A toy robot's forearm hangs on this link, which turns in the upper arm. Datum, in mm: x forward along the forearm's axis, y up, z across.
- Forearm: an ABS socket that narrows from 6 mm at x 4 to 5.2 at x 12, with two flats across z, 4.6 narrowing to 4.4 apart. The link stays in it for good.
- Upper arm: two halves that close from both sides. The pivot lies at (-0.5, 2.3), between cheeks 4.5 apart, in a ball seat of radius 3.7. Each cheek has a hole of 3.3 mm, ending 3.45 from the middle.
- The seat flares to a radius of 3.95 at its mouth, 2.8 beyond the pivot. The upper arm points 12 to 50 degrees below the forearm's axis.
- A rubber ring, bore 4 and cord 1, squeezed to 0.75 against one cheek, holds the pose.
- Pull 90 N, twist 0.34 N m; 400,000 a year.

The link is bonded into an ABS socket, so it is ABS too. Its plug fills the socket to x 12, and the flats, 4.4 mm apart, take the twist, so the bond needn't carry it alone.

The neck may fill only the space that stays free at both ends of the swing. That leaves about 5.4 x 4.4 mm, and 0.34 N m gives about 15 MPa of shear there.

Because the upper arm closes from both sides, the trunnions can be moulded on, with no loose pin. They are 3.2 mm thick with a 1.2 mm core. 45 N on each is 6.5 MPa.

The ring lies in a groove 0.65 mm deep round one trunnion. Small blind cores thin the plug from both flats. There is no through hole, and the gate is on the plug's hidden end, so no weld line crosses the neck.

CAD program (CadQuery, mm):

```python
"""Elbow link."""

from math import radians, tan
import cadquery as cq

DRAFT = 0.7
LEAN = tan(radians(DRAFT))
UPPER_ARM = [(-10.6, 0.9, 0.7), (-10.1, 2.3, 1.8), (-8.8, 3.8, 2.9), (-6, 5.4, 4.2), (-2, 6.3, 4.8), (3, 6.1, 4.8), (7.5, 5.2, 4.5),
             (10.8, 4.8, 4.4), (12.6, 5.1, 4.7)]  # x, half height, half width
ELBOW_X, ELBOW_BEND, ELBOW_RANGE, ELBOW_AT = 9.8, 42, (-30, 8), (-0.5, 2.3)  # ELBOW_AT: the pivot, seen from the forearm
KNUCKLE_R = 3.6
KNUCKLE_W = 4.4
KNUCKLE_PLAY = 0.1
MOUTH_FLARE = 0.09
TRUNNION_D, TRUNNION_END, TRUNNION_CORE_D, LINK_END, LINK_CORES = 3.2, 3.35, 1.2, 12, (7, 10)
ELBOW_RING_D, ELBOW_CORD, ELBOW_SQUEEZED = 4, 1, 0.75
CUFF = [(19.6, 3.6), (22.6, 3.7), (24.6, 4.3), (25.1, 4.2), (25.3, 3.4)]
WRIST = CUFF[-1][0]


def peg(at, way, d, length, lean=LEAN):
    """A round peg, d across at its start, narrowing by its draft."""
    return cq.Workplane(obj=cq.Solid.makeCone(d / 2, d / 2 - lean * length, length, cq.Vector(*at), cq.Vector(*way)))


def post(x, y, z0, z1, d, lean=LEAN):
    return peg((x, y, z0), (0, 0, z1 - z0), d, abs(z1 - z0), lean)


def turned(rows, x=0, y=0):
    """A body of revolution about z through rows (r, z)."""
    return cq.Workplane("XZ").polyline(rows).close().revolve(360, (0, 0, 0), (0, 1, 0)).translate((x, y, 0))


MOUTH_X = UPPER_ARM[-1][0]
ELBOW_RING_Z = KNUCKLE_W / 2 + KNUCKLE_PLAY - ELBOW_SQUEEZED  # the floor of the ring's groove


def swung(body, swing):
    """Seen from the forearm: where the elbow's pivot lies and the upper arm points, when the elbow is swung so far."""
    return body.rotate((0, 0, 0), (0, 0, 1), -ELBOW_BEND - swing).translate((*ELBOW_AT, 0))


def behind_mouth(swing, gap=0.05):
    length = MOUTH_X - ELBOW_X + gap + 20
    return swung(cq.Workplane("XY").box(length, 40, 40, centered=(False, True, True)).translate((-20, 0, 0)), swing)


def forearm_bore(play=0.0):
    rows = [(0, -6), (3.2 - play, -6), (3 - play, 4), (2.6 - play, LINK_END), (1.7, 19), (1.3, WRIST + 2), (0, WRIST + 2)]
    return turned(rows).rotate((0, 0, 0), (0, 1, 0), 90)


def make_elbow_link():
    """A flatted plug in the forearm, a neck that fills the mouth at both ends of the swing, and a ball between flats that turns on two trunnions.
    The friction ring lies in a groove round one of them. Gated at the plug's end and without a through hole, it has no weld line across its neck."""
    half, r = KNUCKLE_W / 2, TRUNNION_D / 2
    flats = cq.Workplane("XY").box(LINK_END + 9, 18, KNUCKLE_W).translate(((LINK_END - 9) / 2, 0, 0))
    low, high = (swung(peg((0, 0, 0), (1, 0, 0), 2 * KNUCKLE_R - 0.1, 7, -MOUTH_FLARE), swing).intersect(flats) for swing in ELBOW_RANGE)
    bore, groove = forearm_bore(0.03), ELBOW_RING_D / 2 + 1.2 * ELBOW_CORD

    plug, room = bore.intersect(flats), bore
    for swing in ELBOW_RANGE:
        plug = plug.cut(behind_mouth(swing, 0.15))
        room = room.union(behind_mouth(swing, 0))
    neck = low.intersect(high).intersect(room)
    ball = cq.Workplane("XY").sphere(KNUCKLE_R).translate((*ELBOW_AT, 0)).intersect(flats)
    trunnions = turned([(0, -TRUNNION_END), (r - 0.2, -TRUNNION_END), (r, 0.2 - TRUNNION_END), (r, TRUNNION_END - 0.2), (r - 0.2, TRUNNION_END), (0, TRUNNION_END)], *ELBOW_AT)

    link = plug.union(neck).union(ball).union(trunnions)
    link = link.cut(turned([(ELBOW_RING_D / 2, ELBOW_RING_Z), (groove, ELBOW_RING_Z), (groove, half), (ELBOW_RING_D / 2, half)], *ELBOW_AT))
    for side in (1, -1):
        link = link.cut(post(*ELBOW_AT, side * TRUNNION_END, side * 0.6, TRUNNION_CORE_D))
        for x in LINK_CORES:
            link = link.cut(post(x, 0, side * half, side * 0.6, 1.8))
    return link


result = make_elbow_link()
```
